Please design the thread insert for a hand-turned width adjustment on a therapy robot's hip. A sliding aluminium block is drawn in and out by a stainless steel screw, M10 × 1.5, turned by a small knob.

The block has an 18 mm bore, 25 mm deep from its outer face, ending in a floor with an 11 mm hole through which the screw runs on. At the outermost setting the screw's thread begins 3 mm inside the block's outer face; elsewhere it covers the full depth.

A strong hand puts up to 1,000 N along the screw, in either direction. The insert must neither turn nor creep out of the block. It is moved a few times a day, with little or no grease, and must not seize. Two per machine, so 200 a year.

Seizing decides the material. A stainless screw galls in stainless and wears a thread cut straight into aluminium, so the insert is phosphor bronze, which runs on stainless with little grease.

It is a plain round bush, turned, tapped M10 and parted from bar. It is 25 mm long, filling the bore and resting on its floor, which takes the inward push. At the outermost setting 22 mm of thread still engages: nearly 15 turns of about 23 mm² each, so 1,000 N gives 3 MPa on the flanks.

The outward pull and the turning are held by the fit alone. The outside is 18.06 mm, 0.06 over the bore, pressed along the full 25 mm. That needs no flange, pin or glue. A 0.5 mm chamfer at each end starts the press without shaving the aluminium, and lets the bush go in either way round.

CAD program (CadQuery, mm):

```python
"""Width nut."""

import cadquery as cq

WIDTH_NUT_D = 18
WIDTH_NUT_L = 25

nut = (
    cq.Workplane("XY")
    .circle((WIDTH_NUT_D + 0.06) / 2)
    .extrude(WIDTH_NUT_L)
    .edges("%CIRCLE")
    .chamfer(0.5)
    .faces(">Z")
    .workplane()
    .hole(10)
)

result = nut
```
